- Passes a spring's force to the push rod of a gripper, and stops the rod at both ends of its 5 mm stroke.
- Datum: the holder's rear end at z = 0; forwards is up.
- Rod: 5.94 across, rear end at z = 6.5, fixed by an M3 × 8 cap screw (head 5.5 × 3) from the rear.
- Spring: 12.5 outside, 10.7 inside, pushing forwards at z = 7.5 with 6 to 10 N.
- Housing: 16 bore; front wall at z = 9.5 with a 6.5 hole, the forward stop.
- Spring cap: a 10 mm boss at z = −5, the rear stop. The screw head must not take the blow.
- A robot may press a part in hard, so the rear stop gets knocks.
- Some coolant comes in along the rod. 1,000 a year.

All the shapes are round and on one axis, so this is a single turning from 303 bar, passivated against the coolant.

A 15 mm flange, 2 thick, takes the spring on its rear face and meets the housing's wall with its front. It clears the 16 bore by 0.5 a side. Behind it a 10 mm sleeve runs inside the spring with 0.35 a side and keeps the coils straight.

The sleeve is also the rear stop. Its counterbore, 6 across and 4 deep, sinks the 3 mm screw head by 1 mm, so the sleeve's rim lands on the cap and the screw stays out of it.

From the front a 6 mm socket, 3 deep, centres the rod. Between socket and counterbore lies a 2.5 web, which the screw clamps. That leaves 5.5 mm of an 8 mm screw for the rod's thread.

CAD program (build123d, mm):

```python
"""Spring holder."""

from build123d import *

EDGE = 0.3  # broken edges
LEAD = 0.5  # lead-in of seats and pilots
PUSH = 5  # of the push rod
BOLT_CLEAR, BOLT_BORE = 3.4, 6  # for ISO 4762 M3
PUSHER_RING = (20, 1, 21, 1.1, 4.2, 2.3, 2, 5)
TUBE_BORE = 6
PUSHER_RING_Z = 1.5
SPRING_CAP_T, SPRING_CAP_BOSS_H, SPRING_GUIDE_D = 2, 1.5, 10
SPRING_CAP_Z = PUSHER_RING_Z + PUSHER_RING[1]
SPRING_Z = SPRING_CAP_Z + SPRING_CAP_T
SPRING_L = 14
HOLDER_D = 15
HOLDER_FLANGE = 2
HOLDER_SOCKET_H = 3
HOLDER_WEB = 2.5
HOLDER_TOP = SPRING_Z + SPRING_L + HOLDER_FLANGE
HOLDER_Z = SPRING_Z + SPRING_CAP_BOSS_H + PUSH
HOLDER_H = HOLDER_TOP - HOLDER_Z
HOLDER_SKIN = [(SPRING_GUIDE_D, 0, LEAD), (SPRING_GUIDE_D, HOLDER_H - HOLDER_FLANGE), (HOLDER_D, HOLDER_H - HOLDER_FLANGE), (HOLDER_D, HOLDER_H, LEAD)]
HOLDER_BORE = [(BOLT_BORE, 0), (BOLT_BORE, HOLDER_H - HOLDER_SOCKET_H - HOLDER_WEB), (BOLT_CLEAR, HOLDER_H - HOLDER_SOCKET_H - HOLDER_WEB),
               (BOLT_CLEAR, HOLDER_H - HOLDER_SOCKET_H), (TUBE_BORE, HOLDER_H - HOLDER_SOCKET_H), (TUBE_BORE, HOLDER_H, EDGE)]


def half_section(skin, bore):
    """The face that a turned piece is revolved from, with its corners chamfered."""
    corners = [*skin, *reversed(bore)]
    with BuildSketch(mode=Mode.PRIVATE) as section:
        Polygon(*[(corner[0] / 2, corner[1]) for corner in corners], align=None)
        for d, z, size in (corner for corner in corners if len(corner) == 3):
            chamfer(section.vertices().sort_by_distance((d / 2, z, 0))[0], size)
    return Plane.XZ * section.sketch


with BuildPart() as holder:
    revolve(half_section(HOLDER_SKIN, HOLDER_BORE), Axis.Z)

result = holder.part
```
